Main plate of a folding wing on an armoured wall, 24 a year. It must stop 7.62 mm armour-piercing rounds. Positions in mm: out from the wall's centreline, up from its foot.

- Hinge axis: 747 out, 59 behind the front face. In use the wing stands swept back 4°.
- Inner neighbours: a fixed plate ending 705 out, up to 788; above it a panel ending 735 out, up to 2,040. Cover strips hide gaps under 10.
- A skirt hangs behind the wing from 72 up.
- Cover at least 1,450 out.
- Folded square to the wall, the wing tips back about an axis 790 up, 50 behind the face and 1,247 above ground. Keep 50 clear.
- Window box: 174 × 324 opening at (1,178, 1,175); M10 bolts at (±93, ±195) and (±118, 0) from there.
- Gun-port cover: 120 × 128, centred (1,172, 768).
- Cylinder: four M12, 108 × 75, about (1,280, 910).

Armour plate should keep its hardness, so cutting and welding must put in little heat. I laser-cut 14.2 mm wear steel of 450 HB and preheat it for welding. A firing test must confirm that it stops the round.

The outer edge is at 1,620.5 mm. Folded, the lower corner lies 882.5 mm behind the tipping axis and 790 mm below it, a radius of 1,184 mm. Rounding the corner to 6 mm brings it to 1,182 mm, so the ground clears by 65 mm.

The inner edge is stepped to follow both neighbours: 708 mm out up to 786 mm, then 734 mm out. The 4° sweep about an axis behind the plate moves these edges outwards, which leaves 2 to 3 mm at the panel and 6 to 7 mm at the fixed plate. The foot stays at zero and laps the skirt by 72 mm.

The port opening is 124 × 134 mm, so the cover swings free. Bolt holes are 11 mm for M10 and 13.5 mm for M12. The plate weighs about 196 kg.

The part in build123d (millimetres):

```python
"""Wing plate."""

from build123d import *

ARMOUR = 14.2
WALL_HEIGHT = 2040
SEAM_U, SEAM_GAP = 790, 4
CENTRE_HALF, HULL_HALF = 735, 705
WING_WIDTH = 885.5
WING_TIP = CENTRE_HALF + WING_WIDTH
WING_ROOT = HULL_HALF + 3
HINGE_BOLTS = (108, 75)
WINDOW = (174, 324)
WINDOW_BOLTS = [(x, y) for x in (-93, 93) for y in (-195, 195)] + [(-118, 0), (118, 0)]
WING_WINDOW = (1178, 1175)
PORT_COVER = (120, 128)
PORT_GAP = 2
WING_PORT = (1172, 703)
RACK_X = 1280
RAM_U = 910
CUT = Mode.SUBTRACT


def corners(size, centre=(0, 0)):
    return [(centre[0] + i * size[0] / 2, centre[1] + j * size[1] / 2) for i in (-1, 1) for j in (-1, 1)]


def holes(points, diameter):
    with Locations(*points):
        Circle(diameter / 2, mode=CUT)


def windows(points, size, radius):
    with Locations(*points):
        RectangleRounded(*size, radius, mode=CUT)


def window_cuts(centre, turned=False):
    flip = -1 if turned else 1
    windows([centre], WINDOW[::flip], 4)
    holes([(centre[0] + p[::flip][0], centre[1] + p[::flip][1]) for p in WINDOW_BOLTS], 11)


def port_cut(hinge):
    windows([(hinge[0], hinge[1] + PORT_COVER[1] / 2 + PORT_GAP)], (PORT_COVER[0] + 2 * PORT_GAP, PORT_COVER[1] + 3 * PORT_GAP), 5)


step_u, step_x = SEAM_U - SEAM_GAP, CENTRE_HALF - 1
with BuildPart() as part:
    with BuildSketch() as sketch:
        Polygon((WING_ROOT, 0), (WING_TIP, 0), (WING_TIP, WALL_HEIGHT), (step_x, WALL_HEIGHT), (step_x, step_u), (WING_ROOT, step_u), align=None)
        fillet(sketch.vertices().group_by(Axis.X)[-1], 6)
        window_cuts(WING_WINDOW)
        port_cut(WING_PORT)
        holes(corners(HINGE_BOLTS, (RACK_X, RAM_U)), 13.5)
    extrude(amount=ARMOUR)

result = part.part
```
